Molten polyethylene, 45 to 60 kg/h at 200 bar and 200 °C, leaves a granulator through this plate as strands. Two high-speed-steel knives at 1,400 rpm cut them into pellets 2 to 4 mm long. Datum: the joint with the adapter, and the melt's axis.

- Adapter: 180 mm across, 115 long, melt channel opening to 68 mm, spigot 110 x 5 mm. Six M16 x 150 bolts on a 140 mm circle, one toward the knife spindle, hold both and need 22 mm of thread behind the adapter.
- Knives: they sweep a plane 40.1 mm from the joint, from 36 to 100 mm round a spindle parallel to the melt's axis and 68 mm beside it. Their gap to the die is 0.1 mm. Bolt heads must stay clear.
- A cone with a 22 mm base and an M10 stud parts the melt in the middle.

120 a year.

At 47 cuts a second, twenty 3 mm holes make pellets 2.7 mm long at 60 kg/h and 2.1 at 45. Fourteen holes lie on a 56 mm circle and six on 30. All are then 38 to 98 mm from the spindle, within the knives' reach, and clear of the cone's base.

The plate is turned from H13, which keeps its strength at 200 °C and can be nitrided against the knives. Only a 90 mm boss, 10 mm high, comes up to them, and its face is ground for the 0.1 mm gap. The bolt heads sink into 26 mm counterbores, 11 mm below that face. The 13 mm under them leave the bolts 22 mm of thread.

Inside, a 68 mm chamber carries on the adapter's channel. Its 12 mm floor sees 0.75 x 20 x 34² / 12² = 120 MPa at the rim, and somewhat more round the cone's M10 thread.

The model, in OpenSCAD:

```openscad
// Die plate. The joint with the adapter lies at x = 2095 and the melt runs toward +X, along the X axis; the knife spindle is on the +Y side.

$fn = 96;
eps = 0.01;

CLEAR_16 = 17.5;

SPIGOT = 110;
SPIGOT_LENGTH = 5;
DIE_D = 180;
DIE_X = [2095, 2125];
DIE_FACE = 2135;
DIE_SCREWS = ring(140, 6);
DIE_HOLES = concat(ring(56, 14), ring(30, 6, 15));

DIE_SEAT = DIE_X[1] - 17;
DIE_ROOM = 68;
DIE_FLOOR = DIE_X[1] - 2;

FACE_D = 90;
LEAD = 1;
EDGE = 0.5;
ROOT_R = 0.4;
FLOOR_R = 2;

start = DIE_X[0];
end = DIE_X[1];

function ring(diameter, count, start = 0) =
    [for (k = [0 : count - 1])
        diameter / 2 * [cos(start + 360 * k / count), sin(start + 360 * k / count)]];

function arc(centre, r, from, to, steps = 12) =
    [for (k = [0 : steps])
        let (a = from + (to - from) * k / steps)
        centre + r * [cos(a), sin(a)]];

// Revolves a profile of (radius, place along the axis).
module turned(profile) {
    rotate_extrude($fn = 240) polygon(profile);
}

module drill(d, span, spots = [[0, 0]]) {
    for (spot = spots)
        translate([spot[0], spot[1], span[0]])
            cylinder(d = d, h = span[1] - span[0]);
}

// The plate with its raised face, edges broken and a radius at the shoulder.
module body() {
    turned(concat(
        [
            [0, start],
            [DIE_D / 2 - LEAD, start],
            [DIE_D / 2, start + LEAD],
            [DIE_D / 2, end - EDGE],
            [DIE_D / 2 - EDGE, end]
        ],
        arc([FACE_D / 2 + ROOT_R, end + ROOT_R], ROOT_R, 270, 180),
        [
            [FACE_D / 2, DIE_FACE - LEAD],
            [FACE_D / 2 - LEAD, DIE_FACE],
            [0, DIE_FACE]
        ]
    ));
}

// The spigot seat with its lead-in, and the room behind the die holes.
module bore() {
    turned(concat(
        [
            [0, start - eps],
            [SPIGOT / 2 + LEAD, start - eps],
            [SPIGOT / 2 + LEAD, start],
            [SPIGOT / 2, start + LEAD],
            [SPIGOT / 2, start + SPIGOT_LENGTH + 0.1],
            [DIE_ROOM / 2, start + SPIGOT_LENGTH + 0.1]
        ],
        arc([DIE_ROOM / 2 - FLOOR_R, DIE_FLOOR - FLOOR_R], FLOOR_R, 0, 90),
        [[0, DIE_FLOOR]]
    ));
}

// The axis of the plate lies along X.
rotate([90, 0, 90])
difference() {
    body();
    bore();
    drill(10, [DIE_FLOOR - eps, DIE_FACE + eps]);
    drill(3, [DIE_FLOOR - eps, DIE_FACE + eps], DIE_HOLES);
    drill(CLEAR_16, [start - eps, end + eps], DIE_SCREWS);
    drill(26, [DIE_SEAT, end + eps], DIE_SCREWS);
}
```
